A water nozzle is aimed about two axes, and the same part should carry the bearings of either. Take the servo's mounting face and the axis as datums. The servo's flange runs from −50 to 26 mm lengthwise and 18 mm to each side. Its M3 screws are at −44 and 20 mm, 11 mm either side, and continue into a plate or cheek on the far side. A pilot of 23.95 mm diameter and 2 mm length centres the servo. Two 6001 bearings (12 × 28 × 8 mm) lie 4 mm apart and are kept in by that plate, whose hole is 24.5 mm. Jet recoil puts up to 2.2 kN across the bearing nearer the plate and 1.9 kN across the other. Spray reaches it. Output is 24 a year.

Servo and spindle share a square drive, so their centres must agree. Both bores are therefore cut in one set-up, from the bearing side: 24 mm right through for the servo's pilot, then 28 mm to K7 (+0.006/−0.015 mm) for the bearings.

The bearing bore is 20.1 mm deep for a stack of 8 + 4 + 8 mm. In a body 25 mm high that leaves a shoulder 4.9 mm thick and 2 mm wide, which stops the outer ring. The plate closes the open end, so no retaining ring or thread is needed. A 0.5 mm chamfer leads the bearings in.

The outside simply follows the servo's flange, 76 × 36 mm, which leaves 4 mm of wall beside the bearings. Four 3.4 mm holes go straight through, so one set of screws clamps servo, housing and plate. It is milled from 6061-T6, which is light and stiff enough to back the rings at these loads.

CAD program (build123d, mm):

```python
"""Axis housing. Pan and tilt share it. The servo's pilot enters from above, the two 6001 bearings from below."""

from build123d import *

M3_CLEAR = 3.4
AXIS_X, AXIS_W, AXIS_H = (-50, 26), 36, 25                  # housing of either axis
AXIS_SCREWS = [(x, y) for x in (-44, 20) for y in (-11, 11)]
BEARING_D = 28
BEARING_W = 8
SPACER_W = 4
BEARING_STACK = 2 * BEARING_W + SPACER_W
SEAT_DEPTH = BEARING_STACK + 0.1
PILOT_D = 24
CUT = Mode.SUBTRACT


def spun(points, about=Axis.Z, mode=Mode.ADD):
    """Revolves an outline of (radius, height) about Z, or of (along, radius) about X."""
    with BuildSketch(Plane.XZ) as outline:
        Polygon(*points, align=None)
    revolve(outline.sketch, about, mode=mode)


def round_bar(d, z0, z1, at=((0, 0),), plane=Plane.XY, mode=Mode.ADD):
    with BuildSketch(plane.offset(min(z0, z1))) as outline:
        with Locations(*at):
            Circle(d / 2)
    extrude(outline.sketch, amount=abs(z1 - z0), mode=mode)


def bore(d, z0, z1, at=((0, 0),), plane=Plane.XY):
    round_bar(d, z0, z1, at, plane, CUT)


def slab(length, width, z0, z1, r=0, at=((0, 0),), mode=Mode.ADD, plane=Plane.XY):
    with BuildSketch(plane.offset(min(z0, z1))) as outline:
        with Locations(*at):
            RectangleRounded(length, width, r) if r else Rectangle(length, width)
    extrude(outline.sketch, amount=abs(z1 - z0), mode=mode)


with BuildPart() as part:
    slab(AXIS_X[1] - AXIS_X[0], AXIS_W, -AXIS_H, 0, 4, [(sum(AXIS_X) / 2, 0)])
    bore(PILOT_D, -AXIS_H, 0)
    bore(BEARING_D, -AXIS_H, SEAT_DEPTH - AXIS_H)
    spun([(0, -AXIS_H), (BEARING_D / 2 + 0.5, -AXIS_H), (0, BEARING_D / 2 + 0.5 - AXIS_H)], mode=CUT)
    bore(M3_CLEAR, -AXIS_H, 0, AXIS_SCREWS)

result = part.part
```
